Dust and oil film must be kept out of the joint between a motor's round housing, 64 mm in radius, and the connector base screwed onto its side, which rests metal to metal beside its screws and keeps the rest of its underside at 65.2 mm radius. Measured from the connector's centre, the base reaches 16 mm each way along the motor and has an opening 23 mm wide with round ends, from 14 mm ahead to 11.5 mm behind; two M4 screws stand 17 mm to either side. The housing gets warm to the touch and beyond, there is no pressure or spray, and 1,500 are needed a year.

The gap is fixed at 1.2 mm, because the base seats metal to metal beside its screws. A 1.5 mm sheet is therefore squeezed by 0.3 mm, or 20%, whatever the screws' torque. That is enough to close the joint against dust without forcing the rubber out.

Nitrile rubber stands oil and the housing's warmth. The piece is die cut flat with a steel rule and simply takes the housing's curve when it is laid on, so it needs no mould.

Its outline is 28 mm wide round the housing and 30 mm along it. At that width it stays 1 mm clear of the M4 screws. The hole repeats the base's opening, so no rubber hangs into the room for the leads. That leaves a band 2.5 mm wide at the sides and rear. At the front, where the opening reaches furthest, it is 2 mm.

The model, in FreeCAD:

```python
"""Gasket. Drawn at its full thickness, bent round the housing.

The origin is on the housing's axis, under the connector's centre; x points to the motor's rear, and z to the connector.
"""

import math

import FreeCAD as App
import Part
from FreeCAD import Vector

body_d = 128
base_w = 32
base_top = 86
base_bore, base_stretch = 23, 2.5  # the bore is drawn out toward the front, for the earth screw
gasket_w = 28
gasket_len = 30
gasket_t = 1.5


def base_room():
    r = base_bore / 2
    front = -base_stretch
    return Part.Face(Part.Wire([
        Part.LineSegment(Vector(front, -r, 0), Vector(0, -r, 0)).toShape(),
        Part.Arc(Vector(0, -r, 0), Vector(r, 0, 0), Vector(0, r, 0)).toShape(),
        Part.LineSegment(Vector(0, r, 0), Vector(front, r, 0)).toShape(),
        Part.Arc(Vector(front, r, 0), Vector(front - r, 0, 0), Vector(front, -r, 0)).toShape(),
    ]))


x = -base_w / 2
y = gasket_w / 2
r_in = body_d / 2
r_out = r_in + gasket_t
z_in = math.sqrt(r_in**2 - y**2)
z_out = math.sqrt(r_out**2 - y**2)

profile = Part.Wire([
    Part.Arc(Vector(x, -y, z_in), Vector(x, 0, r_in), Vector(x, y, z_in)).toShape(),
    Part.LineSegment(Vector(x, y, z_in), Vector(x, y, z_out)).toShape(),
    Part.Arc(Vector(x, y, z_out), Vector(x, 0, r_out), Vector(x, -y, z_out)).toShape(),
    Part.LineSegment(Vector(x, -y, z_out), Vector(x, -y, z_in)).toShape(),
])
gasket = Part.Face(profile).extrude(Vector(gasket_len, 0, 0))
gasket = gasket.cut(base_room().extrude(Vector(0, 0, base_top)))

result = gasket
Part.show(result)
```
